- A closed right hand for a stage robot. It looks like a fist, does not grip, and comes off when a laboratory fits its own tool.
- Datum: the wrist's tool flange, facing down.
- Flange: ISO 9409-1-31.5-4-M5, with four M5 threads on a 31.5 mm circle at 45° to the hand's axes. The centre bore is 20 mm and the flange is 10 mm thick.
- The cover above the flange ends in an outline of 60 by 56 mm. It reaches 23 mm in front of the bore's centre, 37 mm behind it and 28 mm to each side.
- Load: pushes and falls, up to the wrist drive's peak of 15 N m at the flange.
- It swings fast with the arm, so it should be light.
- Screws must be reachable with the hand in place.
- 200 a year.

Four curled fingers and a thumb are full of undercuts, and a left hand would need another tool. Printed PA12 makes the form in one piece, and hollow, which keeps it light.

The palm starts with the cover's 60 by 56 mm outline and widens to four fingers at 19.5 mm pitch, with 1 mm between them. The fist is 70 mm long from the flange. Its walls are 3 mm in the palm and between the fingers. Through the fingers they are thicker, 7 mm on the palm's side and 9 to 11 mm underneath, and the thumb is solid.

A 5 mm floor meets the flange, and a spigot 19.7 mm across and 3 mm high centres it in the bore. With screws 22.3 mm apart, 15 N m pulls 15,000 / 22.3 / 2 = 336 N on each. Under an M5 head that is about 10 MPa.

Each screw sits in a pillar of 13 mm. Its 9.2 mm bore runs on through the fist, so a long key reaches it from below. A 12 mm hole through the spigot lets loose powder out of the hollow.

The part in build123d (millimetres):

```python
"""Right fist. x points forward and z up; the flange's face is at z = -42, and the fist hangs below it."""

import functools
import math
from itertools import pairwise
from build123d import *

HAND = 112
SEAM = 0.5
DRAFT, PIN_DRAFT, SHUT_OFF = (math.tan(math.radians(angle)) for angle in (1, 0.6, 3))
X, Y, Z = Vector(1, 0, 0), Vector(0, 1, 0), Vector(0, 0, 1)


def facing(origin, normal, across=None):
    """A plane by its normal; its x is the program's x where that can be, else the program's y."""
    normal = Vector(normal)
    return Plane(origin, x_dir=across or (Y if abs(normal.X) > 0.9 else X - normal * normal.X), z_dir=normal)


def inset(rings, wall):
    """Rings of corners or control points, moved into their body by a wall. The first and the last stay in their planes."""
    moved = []
    for i, ring in enumerate(rings):
        moved.append([])
        for k, p in enumerate(ring):
            onward = [b[k] - a[k] for a, b in pairwise(rings[i - 1:i + 2])] if 0 < i < len(rings) - 1 else [sum(((a - p).cross(b - p) for a, b in pairwise(ring + ring[:1])), Vector())]
            normals = [side.cross(on).normalized() for side in (p - ring[k - 1], ring[(k + 1) % len(ring)] - p) for on in onward]
            out = sum(normals, Vector()) / len(normals)
            moved[-1].append(p - out * (wall / out.dot(out)))
    return moved


def faceted(rings):
    """A solid with flat facets from each ring of corners to the next."""
    return Solid.make_loft([Wire.make_polygon(ring) for ring in rings], ruled=True)


def outline(*corners):
    """A face through corners (u, v); a third number rounds that corner."""
    spots, edges = [Vector(c[0], c[1]) for c in corners], []
    if sum(a.cross(b).Z for a, b in zip(spots, spots[1:] + spots[:1])) < 0:
        return outline(*corners[::-1])
    turns = []
    for k, (p, c) in enumerate(zip(spots, corners)):
        a, b = (spots[k - 1] - p).normalized(), (spots[(k + 1) % len(spots)] - p).normalized()
        half, r = math.acos(max(a.dot(b), -1)) / 2, sum(c[2:])
        turns.append([p + a * (r / math.tan(half)), p + (a + b).normalized() * (r / math.sin(half) - r), p + b * (r / math.tan(half))] if r else [p])
    for here, there in zip(turns, turns[1:] + turns[:1]):
        edges += [Edge.make_three_point_arc(*here)] if len(here) > 1 else []
        edges += [Edge.make_line(here[-1], there[0])] if (here[-1] - there[0]).length > 1e-6 else []
    return Face(Wire(edges))


def prism(axis, start, end, *corners):
    """An outline drawn out along an axis. Its corners are (y, z) along X, (x, z) along Y and (x, y) along Z."""
    plane = Plane.YZ if axis is X else Plane.XZ if axis is Y else Plane.XY
    return Solid.extrude(Pos(axis * start) * (plane * outline(*corners)), axis * (end - start))


def rod(origin, way, d, start, end):
    return Solid.make_cylinder(d / 2, end - start, facing(Vector(origin) + Vector(way) * start, way))


def wedge(axis, start, end, *corners, draft=DRAFT):
    """A prism that widens toward its end, or narrows if the draft is negative."""
    spots = [Vector(c[0], c[1]) for c in corners]
    turn, by, wide = math.copysign(1, sum(a.cross(b).Z for a, b in zip(spots, spots[1:] + spots[:1]))), draft * abs(end - start), []
    for before, p, after, corner in zip(spots[-1:] + spots, spots, spots[1:] + spots[:1], corners):
        a, b = (p - before).normalized(), (after - p).normalized()
        q = p + (a + b).cross(Z) * (turn * by / (1 + a.dot(b)))
        wide.append((q.X, q.Y, *(r + math.copysign(by, turn * a.cross(b).Z) for r in corner[2:])))
    plane = Plane.YZ if axis is X else Plane.XZ if axis is Y else Plane.XY
    return Solid.make_loft([(Pos(axis * at) * (plane * outline(*shape))).outer_wire() for at, shape in ((start, corners), (end, wide))], ruled=True)


def block(x0, x1, y0, y1, z0, z1):
    return Solid.make_box(x1 - x0, y1 - y0, z1 - z0, Plane((x0, y0, z0)))


def polar(r, angle):
    return r * math.cos(math.radians(angle)), r * math.sin(math.radians(angle))


def top_view(z):
    return Plane.XY.offset(z)


def bolt_circle(plane, d, count, first=0.0):
    return [Plane(plane.from_local_coords((*polar(d / 2, first + k * 360 / count), 0)), plane.x_dir, plane.z_dir) for k in range(count)]


def sink(planes, *corners):
    tool = Solid.revolve(Plane.XZ * outline((0, corners[0][1]), *[(d / 2, z) for d, z in corners], *[(0, corners[-1][1])] * bool(corners[-1][0])), 360, Axis.Z)
    add([tool.moved(p.location) for p in planes], mode=Mode.SUBTRACT)


def drilled(planes, d, depth):
    sink(planes, (d, 0), (d, -depth))


PALM = [(-42, -37, 23, -28, 28, 8), (-58, -39, 34, -28, 32, 8), (-72, -40, 40, -22, 34, 6), (-96, -40, 40, 8, 34, 6)]
FINGER = [(31, -86), (33, -103), (24, -HAND), (-28, -HAND), (-35, -105), (-35, -80), (-27, -72), (-8, -72)]
FINGER_PITCH, FINGER_BEVEL, FINGER_SET_BACK = 19.5, 2, (2, 1, 0, 0)
THUMB = [((18, -10, -54), 11), ((34, -23, -68), 11), ((30, -37, -84), 9.5), ((2, -38, -90), 8)]  # its joints, and half its thickness there


def octagon(plane, u0, u1, v0, v1, bevel):
    corners = [(u1, v0 + bevel), (u1, v1 - bevel), (u1 - bevel, v1), (u0 + bevel, v1), (u0, v1 - bevel), (u0, v0 + bevel), (u0 + bevel, v0), (u1 - bevel, v0)]
    return [plane.from_local_coords(corner) for corner in corners]


TOOL_FACE = Plane((0, 0, -42), X, -Z)
TOOL_CIRCLE = 31.5
TOOL_BOLTS = bolt_circle(TOOL_FACE, TOOL_CIRCLE, 4, 45)
REACH = 100


def cut_away(*solids):
    for solid in solids:
        add(solid, mode=Mode.SUBTRACT)


FIST_FLOOR, FIST_WALL = 5, 3


def finger(middle, set_back):
    """Curled into the palm, with bevelled edges."""
    near, far = (middle + k * (FINGER_PITCH / 2 - SEAM - FINGER_BEVEL) for k in (-1, 1))
    curl = [(y, z + set_back) for y, z in FINGER]
    return prism(X, near, far, *curl).fuse(wedge(X, near, near - FINGER_BEVEL, *curl, draft=-1), wedge(X, far, far + FINGER_BEVEL, *curl, draft=-1))


def thumb():
    joints = [Vector(p) for p, _ in THUMB]
    ways = [(b - a).normalized() for a, b in pairwise(joints)]
    planes = [Plane(p, (a + b).cross(Z), a + b) for p, a, b in zip(joints, ways[:1] + ways, ways + ways[-1:])]
    return faceted([octagon(plane, -r, r, -r, r, r / 2) for plane, (_, r) in zip(planes, THUMB)])


@functools.cache
def make_left_fist():
    top, palm = TOOL_FACE.origin.Z, [octagon(top_view(z), *sizes) for z, *sizes in PALM]
    core = lambda wall: prism(X, wall - 35, 35 - wall, *[tuple(p)[:2] for p in octagon(Plane.XY, wall - 31, 27 - wall, 8 + wall - HAND, -73 - wall, 9 - wall / 2)])
    with BuildPart() as fist:
        add(faceted(palm))
        add(core(0))
        add([finger((k - 1.5) * FINGER_PITCH, set_back) for k, set_back in enumerate(FINGER_SET_BACK)])
        add(thumb())
        room = (faceted(inset(palm[::-1], FIST_WALL)) & block(-50, 50, -50, 50, -88, top - FIST_FLOOR)).fuse(core(FIST_WALL))
        cut_away(room.cut(*[rod(p.origin, -Z, 13, 0, REACH) for p in TOOL_BOLTS]))
        add(rod(TOOL_FACE.origin, Z, 19.7, 0, 3))
        drilled([top_view(top + 3)], 12, FIST_FLOOR + 4)
        sink(TOOL_BOLTS, (9.2, REACH), (9.2, FIST_FLOOR), (5.5, FIST_FLOOR), (5.5, 0))
    return fist.part


piece = make_left_fist()
about = Plane.XZ

with BuildPart() as other:
    add(piece)
    mirror(about=about, mode=Mode.REPLACE)

result = other.part
```
